The top of a welded steel column must offer a true seat for a robot arm. Datum: the column's axis, angles from x.

- Below: a 180 mm square tube with an 8 mm wall and 16 mm corner radii. The weld must stay whole.
- Above: the arm's aluminium foot, 245 mm across, with six M10 screws on a 210 mm circle, the first at 27°. They reach 15 mm into this part.
- Two 8 mm dowels on the same circle at 57° and 237° are pressed in 12 mm deep.
- Moment from the arm: up to 1.5 kN m.
- The seat can't be painted, and must not rust in a packing hall.
- It may stand up to 30 mm above the tube. 300 a year.

Welding pulls any plate out of flat, so the seat is faced, tapped and reamed only when the column is finished. That leaves bare metal, hence stainless 304, and only for this one ring.

It starts as a turned ring, 255 mm across with a 60 mm bore. The tube's corners reach 121 mm from the axis. With the lower edge chamfered by 2 mm, almost 5 mm of flat rim is left there for the weld.

Four of the screws and both dowels stand over the tube's wall or its weld. Through holes would cut into the seam there, so all are blind. The threads are 17.5 mm deep and their drill goes to 20.5; in 25 mm of thickness that leaves 4.5 mm under them. The dowel holes are 13 mm deep and 0.02 mm under size, so the pins stay in when the arm comes off.

In the worst case a screw is pulled by 4 x 1,500 / (6 x 0.21) = 4.8 kN, which an M10 takes easily.

CAD program (CadQuery, mm):

```python
"""Column top. Faced, tapped and reamed after welding. The holes are blind, so the seam under them stays whole."""

import cadquery as cq

PITCH = {10: 1.5}  # ISO 261 coarse
PRESS = 0.02  # interference of a pin or a hub

FOOT_PCD, FOOT_BOLTS, FOOT_DOWEL, FOOT_CLOCKING = 210, 6, 8, 27
FOOT_DOWEL_AT = FOOT_CLOCKING + 180 / FOOT_BOLTS

COLUMN_TOP_D, COLUMN_TOP_T, COLUMN_TOP_THREAD = 255, 25, 17.5
COLUMN_DOWEL_DEPTH, COLUMN_HOLE = 12, 60

column_top_blank = (
    cq.Workplane("XY")
    .circle(COLUMN_TOP_D / 2)
    .circle(COLUMN_HOLE / 2)
    .extrude(-COLUMN_TOP_T)
    .faces(">Z").edges().chamfer(3)
    .faces("<Z").edges(cq.selectors.RadiusNthSelector(-1)).chamfer(2)
)

# Tapped holes, with the tap drill's two further pitches.
d = 10
top = (
    column_top_blank
    .faces(">Z").workplane(origin=(0, 0, 0))
    .polarArray(FOOT_PCD / 2, FOOT_CLOCKING, 360, FOOT_BOLTS)
    .hole(d, COLUMN_TOP_THREAD)
    .faces(">Z").workplane(origin=(0, 0, 0))
    .polarArray(FOOT_PCD / 2, FOOT_CLOCKING, 360, FOOT_BOLTS)
    .hole(round(d - PITCH[d], 1), COLUMN_TOP_THREAD + 2 * PITCH[d])
)

top = (
    top.faces(">Z").workplane(origin=(0, 0, 0))
    .polarArray(FOOT_PCD / 2, FOOT_DOWEL_AT, 360, 2)
    .hole(FOOT_DOWEL - PRESS, COLUMN_DOWEL_DEPTH + 1)
)

result = top
```
